In a robot's turret a small toothed belt is tightened by an idler that presses on its back. I need the piece that carries this idler and lets it be set by hand from above. 600 a year.

Take the idler's working axis on the turret's floor as origin, with x pointing away from the belt.

- Floor: flat, with M3 threads at x = 35 and 45 mm. The turret's wall stands at x = 64 mm.
- Idler: ball bearing 10 × 30 × 9 mm, underside 2 mm above the floor, held by an M4 screw and a 15 × 1 mm washer from above.
- Belt: 6 mm wide, its middle 5.5 mm above the floor. It bends 75° round the idler.
- Motor pulley: axis at x = −17.75, y = 20 mm. Its upper flange, 22 mm across, lies 9 to 10 mm above the floor.

Allow 50 N in each run. The idler must draw back at least 8 mm, so that the endless belt can be put on, and move 2 mm further in as the belt wears.

The belt's two runs press on the idler with 2 × 50 × sin 37.5° = 61 N. A small flat piece milled from 6061-T6 is enough, with the bearing's pin cut from the same block.

The pin is 10 mm across and ends 0.2 mm below the bearing's top, so the washer clamps the inner ring. A 14 mm pad lifts that ring 2 mm off the floor. Under the bearing the slide is only 1.5 mm thick, which keeps it clear of the turning ring and the belt. At 5.5 mm height the 61 N bends this 16 mm wide nose with about 290 N mm, or 48 MPa.

From x = 17 mm the tail is 4 mm thick. Its slot runs from 23 to 47 mm between end centres and takes both M3 screws, which also guide it. The slot allows 2 mm inward and 12 mm back. Only the first 1 mm inward may be used, which takes up 2 × sin 37.5° = 1.2 mm of belt: at 1.1 mm the bearing's outer ring meets the motor pulley's flange. A belt that is still slack there must be replaced. The tail ends at 55 mm, so the wall stops it after about 9 mm.

So the slide as drawn misses the 2 mm asked for wear. To gain it, the belt must be one tooth, or 3 mm, shorter. The idler then works at x = 3 mm. Moved 2 mm in, to x = 1 mm, it stands √(18.75² + 20²) = 27.4 mm from the motor pulley's axis, and ring and flange need 15 + 11 = 26 mm. The tail must then end at 52 mm, so that the idler can still draw back about 9 mm from its new place.

CAD program (build123d, mm):

```python
"""Tensioner slide. Lies on the turret's floor; the idler turns on its pin at the origin, and two screws clamp its slotted tail."""

import math
from build123d import *

IDLER_BEARING = (10, 30, 9)
SLIDE_W = 16
SLIDE_T = 4
SLIDE_NOSE_T = 1.5
SLIDE_TAIL = (17, 55)
SLIDE_SLOT = (23, 47)
IDLER_PAD_D = 14
IDLER_PAD_H = 0.5
METRIC = {2: (2.4, 0.4, 3.8, 1.5), 2.5: (2.9, 0.45, 4.5, 2), 3: (3.4, 0.5, 5.5, 2.5), 4: (4.5, 0.7, 7, 3), 5: (5.5, 0.8, 8.5, 4), 6: (6.6, 1, 10, 5), 8: (9, 1.25, 13, 6)}
RIM_BREAK = 0.5
FINE_BREAK = 0.3
NIP = 0.2  # left between two pieces that clamp a bearing's ring
CUT = Mode.SUBTRACT
CENTRE = [(0, 0)]


def down(points, z):
    """Places of screws or holes that go down from the height z."""
    return [Pos(x, y, z) for x, y in points]


def disc(d, z0, z1, at=CENTRE, mode=Mode.ADD):
    with Locations(*down(at, (z0 + z1) / 2)):
        Cylinder(d / 2, z1 - z0, mode=mode)


def slab(x0, x1, y0, y1, z0, z1, mode=Mode.ADD):
    with Locations(((x0 + x1) / 2, (y0 + y1) / 2, (z0 + z1) / 2)):
        Box(abs(x1 - x0), abs(y1 - y0), abs(z1 - z0), mode=mode)


def layer(sketch, z0, z1, mode=Mode.ADD, plane=Plane.XY):
    extrude(plane.offset(z0) * sketch, amount=z1 - z0, dir=plane.z_dir, mode=mode)


def break_rim(part, z, size=RIM_BREAK):
    """Chamfers the outer edge of the largest flat face at the height z."""
    faces = [f for f in part.faces().filter_by(Plane.XY) if abs(f.center().Z - z) < 1e-3]
    chamfer(max(faces, key=lambda f: f.outer_wire().length).outer_wire().edges(), size)


def lobe(x0, r0, x1, r1):
    """Two circles on the x axis and the tangents between them."""
    s = (r0 - r1) / (x1 - x0)
    c = math.sqrt(1 - s * s)
    (ax, ay), (bx, by) = (x0 + r0 * s, r0 * c), (x1 + r1 * s, r1 * c)
    with BuildSketch() as face:
        with BuildLine():
            Line((ax, -ay), (bx, -by))
            ThreePointArc((bx, -by), (x1 + r1, 0), (bx, by))
            Line((bx, by), (ax, ay))
            ThreePointArc((ax, ay), (x0 - r0, 0), (ax, -ay))
        make_face()
    return face.sketch


seat, slot_r = SLIDE_NOSE_T + IDLER_PAD_H, METRIC[3][0] / 2
top = seat + IDLER_BEARING[2] - NIP
shape = lobe(0, SLIDE_W / 2, SLIDE_TAIL[1] - SLIDE_W / 2, SLIDE_W / 2)
with BuildPart() as slide:
    layer(shape, 0, SLIDE_T)
    slab(-SLIDE_W, SLIDE_TAIL[0], -SLIDE_W, SLIDE_W, SLIDE_NOSE_T, SLIDE_T, CUT)
    disc(IDLER_PAD_D, 0, seat)
    disc(IDLER_BEARING[0], seat, top)
    break_rim(slide, top, FINE_BREAK)
    disc(4, 0, top, mode=CUT)
    layer(lobe(SLIDE_SLOT[0], slot_r, SLIDE_SLOT[1], slot_r), 0, SLIDE_T, CUT)

result = slide.part
```
